The hose swivel of a pool cleaner plugs into the top of its head. This part is the plug: it locks in the head and houses the swivel's bush. Datum: the head's top face.

- Head: 51.4 mm outside, bore 46.7 at the top. Two opposite ledges in the bore, 16 mm wide, inner radius 21, from 5 to 8 mm below the face. Below them the bore's radius is 22.5.
- Bush: sleeve 37.3 mm outside and 16 long, under a flange 54 across that rests on this part.
- A retaining ring, 41.4 across, turns with the hose spigot. Its upper face is 16.35 mm below the bush's flange, and it bears on this part when the hose is hauled with 100 N.
- In and out by hand, with a quarter turn; it must not work loose as the hose twists.
- Pool water, sun; 50,000 a year.

A bayonet answers "by hand" and 100 N together, where a thread could bind with sand. Two lugs of 22.25 mm radius pass between the head's ledges and turn under them. They overlap by 1.25 mm over 16 mm each, which gives 2.5 MPa at 100 N.

An upright stop at the end of each lug ends the quarter turn. Two small round detents on the neck stand 0.3 mm beyond the ledges' radius, so the collar clicks past the ledges and the hose's light twist should not unlock it.

A pilot 46.4 mm across and 4.5 deep centres the collar in the bore. Above the face, a band 54.6 across and 4.2 high stands proud of the head for fingers to grip. The whole is 16 mm long, as long as the bush's sleeve, so both ends offer the retaining ring one face. The bore clears the bush by 0.2 mm a side.

It is moulded in ASA, parted under the band, with a slide over each lug.

The model, in CadQuery:

```python
"""Swivel collar. Its two lugs turn under the head's ledges, over a detent and up to a stop, so that the swivel comes out by hand."""

import math
import cadquery as cq

DRAFT, FIT_DRAFT = 0.7, 0.55  # on faces that steel draws along, and on those that fit
WALL = 2.8  # of the head
RUN_GAP = 0.15
RIB_T = 2.6
BARREL_D = 51.4
BOWL_AT = 50
HEAD_H = 95
SWIVEL_D = 54.6
BAND_H = 4.2
JOURNAL_D = 34
BUSH_WALL = 1.5
PILOT_L, COLLAR_L, BAYONET_R = 4.5, 11.8, 22.25  # the collar locks in the head with a quarter turn
LEDGE_R = 21
LEDGE_W = 16
LEDGE_DEEP = 8
DETENT = 0.3


def tan(angle):
    return math.tan(math.radians(angle))


SLOPE, FIT_SLOPE = tan(DRAFT), tan(FIT_DRAFT)


def turned(*outline):
    """A round body from its outline in radius and height."""
    return cq.Workplane("XZ").polyline(outline).close().revolve(360, (0, 0, 0), (0, 1, 0))


HEAD_BORE_R = BARREL_D / 2 - WALL + (HEAD_H - BOWL_AT) * FIT_SLOPE
BUSH_BORE_R = JOURNAL_D / 2 + RUN_GAP
BUSH_R = BUSH_BORE_R + BUSH_WALL
NECK_R, LUG_AT = LEDGE_R - RUN_GAP - 0.05, -LEDGE_DEEP - 0.1

pilot, bore, half = HEAD_BORE_R - RUN_GAP, BUSH_R + 0.2, LEDGE_W / 2 + RUN_GAP
body = turned((0, -COLLAR_L), (NECK_R - 0.1, -COLLAR_L), (NECK_R, -PILOT_L), (pilot - 0.6, -PILOT_L), (pilot - 0.04, 0.6 - PILOT_L), (pilot, 0),
              (SWIVEL_D / 2, 0), (SWIVEL_D / 2 - 0.1, BAND_H), (0, BAND_H))

lug_sides = (
    cq.Workplane("XY")
    .workplane(offset=-COLLAR_L)
    .rect(2 * (half + RIB_T), SWIVEL_D)
    .extrude(COLLAR_L, taper=-FIT_DRAFT)
)
lug_tops = (
    cq.Workplane("XY")
    .workplane(offset=LUG_AT)
    .pushPoints([(half - SWIVEL_D / 2, SWIVEL_D / 2), (SWIVEL_D / 2 - half, -SWIVEL_D / 2)])
    .box(SWIVEL_D, SWIVEL_D, -LUG_AT, centered=(True, True, False))
)
lugs = (
    turned((0, -COLLAR_L), (BAYONET_R - 0.6, -COLLAR_L), (BAYONET_R - 0.04, 0.6 - COLLAR_L), (BAYONET_R, LUG_AT), (BAYONET_R, -PILOT_L), (0, -PILOT_L))
    .intersect(lug_sides)
    .cut(lug_tops)
)

detents = (
    cq.Workplane("XY")
    .workplane(offset=LUG_AT)
    .polarArray(LEDGE_R + DETENT - 1.5, 90 + math.degrees(math.asin((half + 1) / LEDGE_R)), 360, 2)
    .circle(1.5)
    .extrude(-PILOT_L - LUG_AT)
)

collar = (
    body.union(lugs)
    .union(detents)
    .cut(turned((0, -COLLAR_L), (bore - (COLLAR_L + BAND_H) * SLOPE, -COLLAR_L), (bore, BAND_H - 0.4), (bore + 0.4, BAND_H), (0, BAND_H)))
)

result = collar
```
